Pressing this button frees the plug of an outdoor car charger. 20,000 a year. Datum: middle of the floor it is pressed toward; y up, z outward, mm.

The pocket is 36.5 high, and its rim is at z 10. One long side is a wall, 5 from the middle; the other is open to the recess of a flap, whose edge stands 5.5 from the middle when shut. The floor is 3 thick with three slots: 4.6 × 2.4 at y ±14.7, and 3.6 wide from y −4.3 to 2.8. The outer 1.5 of the floor is a silicone seal, let in flush and 7.6 wide, whose lips press about 0.1 on all that slides through the slots. Two coil springs, 5 across and 13 long as fitted, stand on the floor at y ±10. They give 2 N each at rest and 3.3 N when pressed.

Behind the floor a latch waits with a sloping edge. It starts at y 2.5, z −3, and falls 0.9 per millimetre of depth. The latch must rise at least 4.5 against about 7 N. While the charger is locked, a lever stops it after 0.4. Total push 25 N at most. The button must not come out, and no tool should be needed to fit it.

A wedge on the button's back turns the push into lift. At 0.9 mm per millimetre, a stroke of 5.5 mm raises the latch 4.95 mm. The button's rim then meets the floor, so a hard push ends there and not in the latch. On a locked charger the latch stops after 0.4 mm, and the push does go into it: 100 N on the button gives up to 100 / 0.9 = 111 N on the latch and its lever. The wedge, 2.65 × 6.5 mm at the floor's back, then bends at 111 × 3.1 / (2.65 × 6.5² / 6) = 18 MPa, which PC-ABS bears.

The body is 9 × 36 × 9 mm and hollow, with a 1.5 mm front skin that the springs press on. Two snap legs, 4 mm wide, go through the end slots. Behind the floor their barbs overlap the slots' edges by about 0.6 mm and hold the button against its springs. Fitting bends a leg by that much over 8.5 mm: 1.5 × 1.4 × 0.63 / 8.5² = 1.8% strain, which PC-ABS takes once.

It is moulded in green, with two slides for the barbs. Two shallow chevrons on the front give grip.

The part in CadQuery (millimetres):

```python
"""Green button. The brief's datum lies at x -53.5, y 12, z -10 here; y is up and z outward in both."""

import cadquery as cq

WALL = 3
DRAFT = 0.6
RECESS_Z = -10
BACK = RECESS_Z - WALL
BUTTON_X = (-58, -49)
BUTTON_Y = (-6, 30)
BUTTON_Z = (-4.5, 4.5)
BUTTON_AT = (sum(BUTTON_X) / 2, sum(BUTTON_Y) / 2)
RETURN_L = 13
WEDGE_X, WEDGE_Y, WEDGE_TIP, WEDGE_RISE, LEG_X, LEG_Y = (-55, -52), (8, 14.5), -19, 0.9, (-55.5, -51.5), (-3.5, 27.5)


def grown(span, by):
    return span[0] - by, span[1] + by


def block(xs, ys, zs, r):
    """A rounded oblong at the first level, narrowing toward the second."""
    outline = cq.Sketch().rect(xs[1] - xs[0], ys[1] - ys[0]).vertices().fillet(r)
    return (
        cq.Workplane("XY", origin=(sum(xs) / 2, sum(ys) / 2, zs[0]))
        .placeSketch(outline)
        .extrude(zs[1] - zs[0], taper=DRAFT)
    )


def blade(xs, *corners):
    """A profile of (Y, Z) corners across the span xs."""
    return cq.Workplane("YZ", origin=(xs[0], 0, 0)).polyline(corners).close().extrude(xs[1] - xs[0])


def wedge_y(z):
    return WEDGE_Y[1] + (z - BACK) * WEDGE_RISE


x, y = BUTTON_AT
button = block(BUTTON_X, BUTTON_Y, BUTTON_Z, 1.5).faces(">Z").edges().fillet(1)
button = button.cut(block(grown(BUTTON_X, -1.4), grown(LEG_Y, -1.4), (BUTTON_Z[0], RECESS_Z + RETURN_L), 0.5))

# the wedge thins toward its tip
wedge_top = BUTTON_Z[1] - 1
wedge = blade(
    WEDGE_X,
    (WEDGE_Y[0] - 0.2, wedge_top),
    (WEDGE_Y[0] + 0.05, WEDGE_TIP),
    (wedge_y(WEDGE_TIP), WEDGE_TIP),
    (WEDGE_Y[1], BACK),
    (WEDGE_Y[1] + 0.2, wedge_top),
).intersect(
    cq.Workplane("YX", origin=(sum(WEDGE_X) / 2, y, wedge_top))
    .rect(100, WEDGE_X[1] - WEDGE_X[0])
    .extrude(wedge_top - WEDGE_TIP, taper=DRAFT)
)
button = button.union(wedge)

for end, way in zip(LEG_Y, (-1, 1)):  # snap legs
    button = button.union(
        blade(LEG_X, *[(end + way * u, z) for u, z in ((0, BUTTON_Z[0]), (0.07, BACK), (1, BACK), (0, BACK - 2.5), (-1.2, BACK - 2.5), (-1.4, BUTTON_Z[0]))])
    )

for chevron_y in (y - 0.5, y - 4):  # chevron grip
    button = button.cut(
        cq.Workplane("XY", origin=(x, chevron_y, BUTTON_Z[1]))
        .polyline([(0, 0), (2.5, 2.5), (2.5, 4), (0, 1.5), (-2.5, 4), (-2.5, 2.5)])
        .close()
        .extrude(-0.3)
    )

result = button
```
